We need 5,000 a year of the carrier for the positive electrode of a DNA gel tank, marked red. It holds a 0.2 mm platinum wire under buffer, along one end of the gel, and connects it through the tank's wall without a leak.

Datum: the pin's axis at the wall's inside face, which leans out 0.5 degrees toward the top. An M4 stud comes through a 4.2 mm hole and reaches 8.6 mm past that face, into a closed dome nut, 7 mm across flats, 8 mm long, with 4.8 mm of thread. The wire is soldered to this nut; cast polyurethane will bury both. The seal is a 6.5 x 1.5 mm O-ring round the stud.

The gel spans 23 to 148 mm from the wall, on a platform 4 mm above the axis. The wire must lie below that level, where hands and trays can't snag it. Two rests support the carrier 16.5 mm below the axis. The well is 151 mm long, with 7.7 mm free toward the platform and 12.9 mm toward the outer wall; its outer corners have 7 mm radii. It's rinsed in place with mild detergent.

No wire should cross the seal, so the nut sits inside the carrier and the stud pulls a flat seat against the tank. The part is moulded in red PC, which stands buffer and mild detergent and shows the polarity.

The seat is a 12.4 mm boss, tilted 0.5 degrees to match the wall. It stands about 2.5 mm proud of its block, so nothing else touches the wall. Its groove is 1.15 mm deep and squeezes the ring by 0.35 / 1.5 = 23%. Between wall and nut lie 4.5 mm of PC, which leaves 8.6 - 4.5 = 4.1 mm of stud in the thread.

The block is 23.5 mm high to house the nut; the bar beyond it is only 14.5 mm. A trough 4 mm deep guards the wire, with its floor 10 mm below the platform. Two 1.2 mm holes, 121 mm apart, lead the wire in and out, so it covers nearly all of the gel's 125 mm.

Underneath, bar and block are hollow with 2 mm walls. Turned over, they form the cup for the polyurethane.

The model, in build123d:

```python
"""Red holder. Its origin is on its underside, 16.5 mm below the pin's axis and 2.4 mm short of the wall's inside face; x points to the wall, z up."""

from math import radians, tan
from build123d import *

DRAFT, WALL = 0.5, 2.5
LEAN = tan(radians(DRAFT))
TOP = 68  # tank rim
STANDING, HANGING = (Align.CENTER, Align.CENTER, Align.MIN), (Align.CENTER, Align.CENTER, Align.MAX)
STEP = 0.5
REST_H = 1
PLUG_Z = 20
PLUG_HOLE = 4.2
PAD_X = -3
HOLDER_X, HOLDER_Z, HOLDER_L, HOLDER_R, HOLDER_T = -8.8, WALL + REST_H, 147, 6, 2
HOLDER_IN, HOLDER_OUT = 7.5, 12  # from the plug's axis
BAR_H, TROUGH = 14.5, 4
BLOCK_L, BLOCK_H = 17, 23.5
AXIS_H, WEB_H = PLUG_Z - HOLDER_Z, BAR_H - TROUGH
SEAT_D, SEAT_X = 12.4, PAD_X - WALL - STEP - (TOP - PLUG_Z) * LEAN  # bears on the tank's wall
SEAT = Pos(SEAT_X - HOLDER_X, 0, AXIS_H) * Rot(0, 90 + DRAFT, 0)
RING_BORE = 6.5
GROOVE_W = 1.95
GROOVE_DEPTH = 1.15
WIRE_HOLE = 1.2
WIRE_HOLES_X = (-21, -142)


def holder_plan(side, length, inset=0):
    """Outline of bar or block; the outer corners follow the tank's."""
    with BuildSketch() as plan:
        with Locations((-length / 2, side * (HOLDER_OUT - HOLDER_IN) / 2)):
            Rectangle(length - 2 * inset, HOLDER_IN + HOLDER_OUT - 2 * inset)
        outer = plan.vertices().group_by(Axis.Y)[-1 if side > 0 else 0].sort_by(Axis.X)
        fillet(outer if length == HOLDER_L else outer[-1], HOLDER_R - inset)
    return plan.sketch


def holder_hollow(side):
    """The underside of bar and block, and the two holes that the wire is threaded through"""
    bar, block = (holder_plan(side, length, HOLDER_T) for length in (HOLDER_L, BLOCK_L))
    with BuildPart() as hollow:
        extrude(bar, WEB_H - HOLDER_T, taper=DRAFT)
        extrude(block, BLOCK_H - HOLDER_T, taper=DRAFT)
        with Locations(*[(x, 0) for x in WIRE_HOLES_X]):
            Cylinder(WIRE_HOLE / 2, WEB_H, align=STANDING)
    return hollow.part


side = -1

bar, block, hollow = holder_plan(side, HOLDER_L), holder_plan(side, BLOCK_L), holder_hollow(side)
trough = split(holder_plan(side, HOLDER_L, HOLDER_T), Plane.YZ.offset(-BLOCK_L), Keep.BOTTOM)
with BuildPart() as holder:
    extrude(bar, BAR_H, taper=DRAFT)
    extrude(block, BLOCK_H, taper=DRAFT)
    extrude(trough.moved(Pos(Z=BAR_H)), -TROUGH, taper=DRAFT, mode=Mode.SUBTRACT)
    add(hollow, mode=Mode.SUBTRACT)
    with Locations(SEAT):
        Cylinder(SEAT_D / 2, SEAT_X - HOLDER_X + 1, align=HANGING)
    with BuildSketch(SEAT):
        Circle(RING_BORE / 2 + GROOVE_W)
        Circle(RING_BORE / 2, mode=Mode.SUBTRACT)
    extrude(amount=-GROOVE_DEPTH, mode=Mode.SUBTRACT)
    with Locations(Plane.YZ * Pos(0, AXIS_H)):
        Hole(PLUG_HOLE / 2, 2 * HOLDER_T)

result = holder.part
```
